Below a harvester head's measuring wheel, a ribbed idler roller supports the passing stem, and this fixed axle carries it. All positions are along the axle from its middle. Two spherical roller bearings of 25 mm bore, 23 mm wide, sit at ±48.5 mm. Two steel blocks, 25 mm thick, hold the ends at ±76.5 mm. Each block has a slot 26 mm high, open to the front, whose floor lies 7.5 mm behind the axis and has an M10 tapped hole in its middle. The stem presses with up to 22 kN towards those floors. The axle must not turn, and roller and axle should come out forwards together, in mud and frost. Make 80 a year.

With 11 kN on each bearing, 28 mm from its block's middle, the axle bends under 308 Nm. At 24.94 mm in diameter that is about 200 MPa, so hardened shaft steel has ample strength, and its ground surface suits the bearings' bores.

The axle is 178 mm long and ends flush with the blocks' outer faces. Each end is flattened on both sides to 15 mm. The rear flat beds on the slot's floor, 7.5 mm behind the axis, so the stem's push goes straight into the block and the axle can't turn. The front flat seats a screw's head.

An 11 mm hole through each pair of flats takes an M10 screw from the front. With two screws out, axle and roller come away forwards. Both ends are chamfered to enter the bearings.

The model, in FreeCAD:

```python
"""Idler axle."""

import FreeCAD as App
import Part
from FreeCAD import Vector

SIDES = (-1, 1)
HEAVY = 25
RUN_FIT = 0.06  # pins are ground so much under size
CLEAR = {3: 3.4, 4: 4.5, 5: 5.5, 6: 6.6, 8: 9, 10: 11, 12: 13.5, 16: 17.5}
THRUST = 4
PIN = 25
IDLER_L = 120
IDLER_BLOCK_X, IDLER_FLAT = IDLER_L / 2 + THRUST + HEAVY / 2, 15


def half_section(*corners):
    """The half section of a turned piece, from corners (diameter, z), to be revolved about z."""
    points = [Vector(0, diameter / 2, z) for diameter, z in corners]
    return Part.Face(Part.makePolygon(points + points[:1]))


def drilled(diameter, at, way, deep):
    """A hole from a point on a face, along a direction."""
    return Part.makeCylinder(diameter / 2, deep, at, way)


BACK = Vector(0, 1, 0)

half, d = IDLER_BLOCK_X + HEAVY / 2, PIN - RUN_FIT
axle = half_section(
    (0, -half), (d - 2, -half), (d, 1 - half), (d, half - 1), (d - 2, half), (0, half)
).revolve(Vector(0, 0, 0), Vector(0, 0, 1), 360)

cuts = []
for end in SIDES:
    for face in SIDES:
        middle = Vector(0, face * (IDLER_FLAT + PIN) / 2, end * IDLER_BLOCK_X)
        corner = middle - Vector(PIN / 2, PIN / 2, (HEAVY + 1) / 2)
        cuts.append(Part.makeBox(PIN, PIN, HEAVY + 1, corner))
    cuts.append(drilled(CLEAR[10], Vector(0, -PIN, end * IDLER_BLOCK_X), BACK, 2 * PIN))

for tool in cuts:
    axle = axle.cut(tool)

result = axle.removeSplitter()
Part.show(result)
```
